Each shoulder of the chair's armoured back gets a small raised accent piece, held by two heavier-looking bolts. It lies on a flat 1 mm steel trim plate.

Set the datum at the upper bolt. Both bolts are M4 cap screws with 7 mm heads, and the lower one is 45.9 mm away. Between them, 24 mm from the upper bolt and within 0.5 mm of the line, a tapping screw already holds the trim plate. Its head is 6.6 mm across and must stay reachable with the accent piece in place.

It carries no load apart from the bolts' clamping, but sleeves and hands brush past it. The chair takes one on each side, so we need 20 a year.

An accent has to stand out from the 1 mm trim beneath it, so this one is 2 mm thick, in the same kind of sheet: stainless 304, which needs no coating where hands rub it.

Laser cutting makes the five-sided outline and all the holes together. The bar is about 65 mm long and some 17 mm wide at its middle, and its corners are rounded to 1.5 mm for the sleeves. That rounds only the outline: straight off the laser, the edges of both faces are square and can cut a hand. So they are broken by 0.3 mm, the outline with a file and the holes with a countersink, on both faces, since either may face out.

The bolts pass through 4.5 mm holes. An 8 mm hole between them clears the tapping screw's 6.6 mm head, so that screw can be turned without removing the bar. It leaves about 3 mm of metal on the narrow side, enough for a piece that is only clamped. The bar is flat, so the same cut part turned over serves the other shoulder.

The model, in FreeCAD:

```python
"""Slot bar, as it lies on the left shoulder. The upper bolt, the brief's datum, is at x 44.5, y 9.3; x runs up the back, y outward, and z = 0 is the face on the trim plate."""

import math
import FreeCAD as App
import Part
from FreeCAD import Vector

BACK_LINE = [(430, -228), (765, -266), (948, -327), (1070, -347), (1280, -291)]  # z, x of its middle
MIDDLE = 65
WING = 18
SLOT_BOLTS = [(126, 1000), (152, 965)]
OUTLINE = [(115, 1003), (129, 1010), (163, 962), (152, 956), (140, 963)]
ROUNDS = [(p, 4.5) for p in SLOT_BOLTS] + [((140, 982), 8)]
t = 2

# The bar lies within one flat band of the wing
(z0, x0), (z1, x1) = BACK_LINE[2:4]
slope = (x1 - x0) / (z1 - z0)
wing = math.radians(WING)


def back_point(y, z):
    return Vector(x0 + slope * (z - z0) + (y - MIDDLE) * math.tan(wing), y, z)


start = back_point(MIDDLE + 50, min(z for _, z in OUTLINE))
normal = Vector(-1, math.tan(wing), slope).normalize()  # Points to the rear
crease = Vector(math.sin(wing), math.cos(wing), 0)
up = crease.cross(normal)


def flat(y, z):
    """Where a point of the back, (y, z), lies in the flat."""
    point = back_point(y, z) - start
    return Vector(point.dot(up), point.dot(crease), 0)


points = [flat(y, z) for y, z in OUTLINE]
bar = Part.Face(Part.makePolygon(points + points[:1])).extrude(Vector(0, 0, t))
bar = bar.makeFillet(1.5, [e for e in bar.Edges if abs(e.CenterOfMass.z - t / 2) < 0.01])

for spot, d in ROUNDS:
    bar = bar.cut(Part.makeCylinder(d / 2, t + 2, flat(*spot) - Vector(0, 0, 1)))

# Hands brush past, and either face may be out: outline and holes are broken on both
result = bar.makeChamfer(0.3, [e for e in bar.Edges if abs(e.CenterOfMass.z - t / 2) > t / 2 - 0.01])
Part.show(result)
```
